Floor pan of a 178 kg delivery robot, 150 a year, used on wet-mopped floors. Positions (x,y) are from its centre, front at −x; heights are above the floor.

- Caster plates, 70 square, tops at 103: (±310,±163). They pass through; their wheels rise to 93.
- Tyres 165×50, axles at 82.5: (0,±180). Motor clamps 64×26: (0,±137). Both dip through.
- Seats at 65: pivot forks (±135,±137), each with M6 at ±(7,−20), 6 mm pins at ±(7,20), 440 N and 26 N m; stop posts, M6: (−199,±140), (−71,±137).
- Seats at 95: pillars, M6: (±254,±128); board posts, M3: (−305,±75), (−255,±75); keeper posts, M4: (260,±112), (338,±112).
- Equipment, M4, at 65: (−192,±94), (−136,±84), (126,−187), (194,−187), (123,187), (197,187), (−207,−187), (−113,−187), (−204,187), (−116,187), (−75,±64), (190,±64), (±98.5,±186.75); at 95: (316,±50), (−321,±60).
- Surrounding skirt, inside 721×457, radius 44.5; M4: (±349,±75), (±213,±219).
- Hatch pins, 4 mm: (±195,±218). Bumper lead, 3 mm: (−333,0).

The seats lie at two heights, and the caster wheels need room up to 93 mm. A flat plate can't give both, so the pan is a hat section: a well 468 mm long, and shelves 30 mm higher whose undersides lie at 90 mm. Seats at 95 and 5 mm of plate allow no more. With 3 mm spigots on the stop posts that is too low: the suspension's rubber buffers give way until it meets its hard stops at 3.6°, and with the caster's spring fully in, a wheel that trails outward then strikes the shelf's end, 3 mm too high to pass under it. So the stop posts' designer is asked to turn the spigot inside the buffer, which is the hard stop, 4.5 mm tall on the posts at (−71,±137). Its top then lies 3 mm under the level rocker, and its edge 72 mm from the pivot. That ends the swing at 2.4° and keeps the wheels below 89 mm. In return, the tyre can drop only 13 mm below the casters' level, instead of 19.

The openings leave little metal. Only 17 mm remains outside each tyre's window and 9 mm at the ends beyond the casters. That calls for 5 mm S355, cut by laser with four bends of 7.5 mm inside radius. The steps also stiffen it across.

- Tyre windows are 176 × 58, which leaves 4 mm beside the tyre. Caster windows are 76 square, 3 mm clear all round.
- The 6 mm pin holes are drilled to size in a jig, because the pins locate the forks. The M6 screws beside them have 6.6 mm holes.
- M4 threads are tapped straight into the plate, so equipment goes on from one side.
- The board and keeper posts are plain steel, welded into their 4.2 and 7.1 mm holes from below, and ground flush, before the pan is coated. They end 1 mm inside the holes, so that grinding leaves the weld its metal. Steel clinch posts need a sheet under 80 HRB, and S355 can reach 90.
- At 714 × 452 the pan fits inside the skirt with 2.5 mm to spare at each side.

Cut edges are broken by 0.3 mm and the pan is powder coated against wet floors.

The model, in FreeCAD, shows the pan before its posts are welded in:

```python
"""Chassis pan. A hat section: the well carries drives and electrics, the raised shelves pass over the casters, whose plates rise through windows.
z = 0 is the underside of the well, 60 above the floor."""

import math

import FreeCAD as App
import Part
from FreeCAD import Vector

NEAR = Vector(0, -1, 0)
BOTH = (-1, 1)


def four(x, y):
    return [(i * x, j * y) for i in BOTH for j in BOTH]


CLEAR = {3: 3.4, 4: 4.5, 6: 6.6, 8: 9}  # ISO 273 medium
STANDOFF_HOLE = {3: 4.2, 4: 7.1}  # for plain steel posts, welded in from below
EDGE_BREAK = 0.3  # on the cut edges of the painted panels, which hands meet
BASE_R = 46
PAN_T, PAN_BEND_R, PAN_Z, SHELF_Z, WELL_X, PAN_L, PAN_W = 5, 7.5, 60, 90, 234, 714, 452
PILLARS = four(254, 128)
SKIRT_LOW_SCREWS, SKIRT_FOOT_SCREWS = four(349, 75), four(213, 219)
HATCH_PINS = four(195, 218)
HATCH_PIN_HOLE = 5.5
WHEEL_D = 165
WHEEL_W = 50
TRACK = 360
PIVOT_X = 135
ROCKER_LANE = 137
ROCKER_W = 26
PIVOTS = four(PIVOT_X, ROCKER_LANE)
FORK_SCREWS, FORK_PINS = ([(k * j * 7, j * 20) for j in BOTH] for k in BOTH)
SPRING_PIN_D = 6
BUFFER_D = 24
BUFFER_REACH = 76
STOP_POSTS = [(k * (BUFFER_REACH - BUFFER_D / 2) - PIVOT_X, j * (ROCKER_LANE + 3 * (k < 0))) for j in BOTH for k in BOTH]
CLAMP_L = 64
BOX_L = 182
BOX_W = 70
BOX_Y = 151.75
BOX_SCREWS = [(i * (BOX_L / 2 + 7.5), BOX_W / 2) for i in BOTH]
CASTERS = four(310, 163)
CASTER_PLATE = 70
CASTER_PLATE_R = 8
CASTER_ROOM = 3
SLED_SCREWS = [(316, j * 50) for j in BOTH]
KEEPER_X = 299
KEEPER_Y = 110
KEEPER_HOLES = [(-39, 2), (39, 2)]
KEEPER_SCREWS = [(KEEPER_X + x, j * (KEEPER_Y + y)) for x, y in KEEPER_HOLES for j in BOTH]
RAIL_SCREWS = [(x, j * 64) for x in (-75, 190) for j in BOTH]
COMPUTER, COMPUTER_XY = (60, 170, 110), (-192, 0)
DRIVER, DRIVER_XY = (32, 150, 97), (-136, 0)
CONTACTOR, CONTACTOR_XY = (50, 44, 58), (160, -187)
ISOLATOR, ISOLATOR_XY = (56, 44, 56), (160, 187)
RELAY, RELAY_XY = (76, 45, 100), (-160, -187)
RELEASE_BATTERY, RELEASE_BATTERY_XY = (70, 32, 60), (-160, 187)
FOOT = 9
SENSOR_FEET = [(-321, -60), (-321, 60)]
BUMPER_LEAD_XY, BUMPER_LEAD_HOLE = (-333, 0), 8
POWER_BOARD_XY = (-280, 0)
POWER_BOARD_HOLES = four(25, 75)
CUT_Z, CUT_H = -1, SHELF_Z - PAN_Z + PAN_T + 2  # cutters stand 1 proud of the pan, above and below


def beside(points, t):
    """The line that runs t to the left of a line of straights."""
    lefts = [NEAR.cross(b - a).normalize() for a, b in zip(points, points[1:])]
    return [p + (a + b) * (t / (1 + a.dot(b))) for p, a, b in zip(points, lefts[:1] + lefts, lefts + lefts[-1:])]


def rounded(points, radii):
    """The face inside a closed line of straights, with a radius for each corner; 0 leaves it sharp."""
    corners = []
    for k, (p, radius) in enumerate(zip(points, radii)):
        a = (points[k - 1] - p).normalize()
        b = (points[(k + 1) % len(points)] - p).normalize()
        half = a.getAngle(b) / 2
        reach = radius / math.tan(half)
        middle = p + (a + b).normalize() * (radius / math.sin(half) - radius)
        corners.append((p + a * reach, middle, p + b * reach))
    edges = []
    for k, (start, middle, end) in enumerate(corners):
        if radii[k]:
            edges.append(Part.Arc(start, middle, end).toShape())
        edges.append(Part.LineSegment(end, corners[(k + 1) % len(corners)][0]).toShape())
    return Part.Face(Part.Wire(edges))


def folded(points, t, radii=None):
    """The section of a bent sheet that lies to the left of points; inside radii of one thickness unless given."""
    right, left = points, beside(points, t)
    right_radii, left_radii = [0] * len(points), [0] * len(points)
    for k, radius in enumerate(radii or [t] * (len(points) - 2), 1):
        turns_left = (right[k] - right[k - 1]).cross(right[k + 1] - right[k]).dot(NEAR) > 0
        right_radii[k] = radius + t * turns_left
        left_radii[k] = radius + t * (not turns_left)
    return rounded(right + left[::-1], right_radii + left_radii[::-1])


def break_edges(sheet, size, open_holes=()):
    """Breaks the cut edges on both sides of a sheet.
    open_holes: diameters of the round holes that no head covers. The others stay sharp."""
    cut = []
    for edge in sheet.Edges:
        if len(edge.Vertexes) == 1:
            if round(edge.Length / math.pi, 1) in open_holes:
                cut.append(edge)
        # edges as long as the sheet is thick run through it, those of its full width bound the bends
        elif all(abs(edge.Length - length) > 0.001 for length in (PAN_T, PAN_W)):
            cut.append(edge)
    return sheet.makeChamfer(size, cut)


def circles(points, d):
    return [Part.makeCylinder(d / 2, CUT_H, Vector(x, y, CUT_Z)) for x, y in points]


def rounded_block(length, width, radius, centre=(0, 0)):
    x, y = centre
    corners = [Vector(x + i * length / 2, y + j * width / 2, CUT_Z) for i, j in [(-1, -1), (1, -1), (1, 1), (-1, 1)]]
    return rounded(corners, [radius] * 4).extrude(Vector(0, 0, CUT_H))


def windows(points, length, width, radius):
    return [rounded_block(length, width, radius, p) for p in points]


def unit_screws(size, centre=(0, 0)):
    """Where a unit's two feet are screwed down: at the ends of its longer side."""
    dx, dy = (size[0] / 2 + FOOT, 0) if size[0] > size[1] else (0, size[1] / 2 + FOOT)
    return [(centre[0] + i * dx, centre[1] + i * dy) for i in BOTH]


def shifted(points, by):
    return [(x + by[0], y + by[1]) for x, y in points]


UNITS = {"Computer": (COMPUTER, COMPUTER_XY), "Motor driver": (DRIVER, DRIVER_XY), "Contactor": (CONTACTOR, CONTACTOR_XY),
         "Isolator": (ISOLATOR, ISOLATOR_XY), "Safety relay": (RELAY, RELAY_XY), "Release battery": (RELEASE_BATTERY, RELEASE_BATTERY_XY)}
UNIT_SCREWS = [p for unit in UNITS.values() for p in unit_screws(*unit)]
PAN_FORK_SCREWS, PAN_FORK_PINS = ([p for centre in PIVOTS for p in shifted(holes, centre)] for holes in (FORK_SCREWS, FORK_PINS))
BOX_FEET = [(x, j * (BOX_Y + y)) for x, y in BOX_SCREWS for j in BOTH]
POWER_BOARD_POSTS = shifted(POWER_BOARD_HOLES, POWER_BOARD_XY)

rise, step = SHELF_Z - PAN_Z, WELL_X
line = [(-PAN_L / 2, rise), (-step, rise), (-step, 0), (step, 0), (step, rise), (PAN_L / 2, rise)]
section = folded([Vector(x, -PAN_W / 2, z) for x, z in line], PAN_T, [PAN_BEND_R] * 4)
pan = section.extrude(Vector(0, PAN_W, 0))
pan = pan.common(rounded_block(PAN_L, PAN_W, BASE_R - 4))

cutters = windows([(0, j * TRACK / 2) for j in BOTH], WHEEL_D + 11, WHEEL_W + 8, 4)
cutters += windows([(0, j * ROCKER_LANE) for j in BOTH], CLAMP_L + 12, ROCKER_W + 16, 4)
cutters += windows(CASTERS, CASTER_PLATE + 2 * CASTER_ROOM, CASTER_PLATE + 2 * CASTER_ROOM, CASTER_PLATE_R + CASTER_ROOM)
cutters += circles(PAN_FORK_SCREWS + STOP_POSTS + PILLARS, CLEAR[6])
cutters += circles(PAN_FORK_PINS, SPRING_PIN_D)
cutters += circles(KEEPER_SCREWS, STANDOFF_HOLE[4])
cutters += circles(POWER_BOARD_POSTS, STANDOFF_HOLE[3])
cutters += circles([BUMPER_LEAD_XY], BUMPER_LEAD_HOLE)
cutters += circles(HATCH_PINS, HATCH_PIN_HOLE)
cutters += circles(UNIT_SCREWS + RAIL_SCREWS + SLED_SCREWS + BOX_FEET + SENSOR_FEET + SKIRT_LOW_SCREWS + SKIRT_FOOT_SCREWS, 4)
pan = pan.cut(cutters).removeSplitter().Solids[0]

result = break_edges(pan, EDGE_BREAK, (4, SPRING_PIN_D, HATCH_PIN_HOLE))
Part.show(result)
```
